- Supports the lower end of a compression spring that opens a circuit breaker.
- Spring: 28 outside, 3.5 wire, round a rod. It presses with 200 N when the breaker is open and 422 N when closed.
- Rod: 15.8 across down to a square shoulder, then M10 for 19 mm, undercut over the first 3. Datum: the shoulder, on the rod's axis.
- A locking nut, 16 across flats and 11.4 high, comes from below and must find full thread.
- The spring's end must stay centred through fast, repeated strokes.
- Indoors, lightly oiled. 1200 a year.

This is a thick washer with a rim, turned from S235 bar.

The bore is 10.5, to pass the M10 thread, and the nut clamps the washer against the rod's shoulder. The nut leaves 19 - 11.4 = 7.6 for it; 4 is enough, and covers the undercut. At the full 422 N the spring bears about 4 outside the nut's edge, and the bending stress there is only some 13 MPa.

A rim 2 high and 29 inside surrounds the spring's last coil with 0.5 to spare all round. That centres the spring from outside and keeps it off the rod. The rim is 33 across, and the lower outer edge is chamfered by 1. The piece is blackened, which is sufficient indoors under oil.

The model, in FreeCAD:

```python
"""Spring seat. A cup for the opening spring's end.

Drawn upside down: the origin is on the rod's axis, level with its shoulder, and +z points down, toward the nut.
"""

import FreeCAD as App
import Part
from FreeCAD import Vector

SPRING_SEAT_T = 4
OPENING_SPRING_D = 28  # outside

bore, cup = 5.25, OPENING_SPRING_D / 2 + 0.5

seat = Part.makeCylinder(cup + 2, SPRING_SEAT_T + 2, Vector(0, 0, -2))
rim = [e for e in seat.Edges if e.CenterOfMass.z > SPRING_SEAT_T - 0.01]
seat = seat.makeChamfer(1, rim)

seat = seat.cut(Part.makeCylinder(cup, 2 + 1, Vector(0, 0, -3)))
seat = seat.cut(Part.makeCylinder(bore, SPRING_SEAT_T + 2, Vector(0, 0, -1)))

result = seat
Part.show(result)
```
